Under a gripper's deck hang rows of aluminium plates. The rearmost plate in each row carries a swivel pad that meets whatever the gripper backs into. Alone, those plates would fold, so each pair needs a strut between them.

Take the pad's stem as the datum line; it runs square to the plates. The plates are 62 mm wide, centred on that line, and reach from 72 above it to 45 below. The clear distance between two plates is 220 mm. A bump can put 1.8 kN along the stem. Keep the strut light, since it rides on the end of a robot arm. It gets welded in. Each gripper takes four, so 1,200 a year.

The load runs along the strut, so a short hollow bar does the job. I saw it from 6061-T6 aluminium profile, which is light and welds to the plates.

The section is 50 mm square with 5 mm walls, and has two shallow grooves in each face. That leaves 6 mm of plate on either side for a fillet weld. Its length is simply the 220 mm between the plates, cut square.

Its middle lies 14 mm below the stem, so the stem's line still falls inside the section. The area is about 780 mm², so 1.8 kN gives 2.3 MPa, and the offset adds roughly as much in bending. A smaller bar would carry that too, but the broad 50 mm ends also hold the plates square to each other. No machining is needed after the saw.

CAD program (OpenSCAD, mm):

```openscad
// Rest bar, drawn along Z from one end, with Y up. The origin is the section's middle, so the pad's stem runs at Y = 14.

$fn = 96;

REST_L = 220;
REST_SIZE = 50;
REST_WALL = 5;
REST_GROOVE = [11, 6, 2.5];  // offset from the middle, width, depth

eps = 0.01;

// The grooved extrusion's section, with its hollow.
module rest_section() {
    half = REST_SIZE / 2;
    at = REST_GROOVE[0];
    width = REST_GROOVE[1];
    depth = REST_GROOVE[2];

    difference() {
        square(REST_SIZE, center = true);
        square(REST_SIZE - 2 * REST_WALL, center = true);
        for (a = [0, 90, 180, 270], y = [-at, at])
            rotate(a)
                translate([half - depth, y - width / 2])
                    square([depth + eps, width]);
    }
}

linear_extrude(height = REST_L)
    rest_section();
```
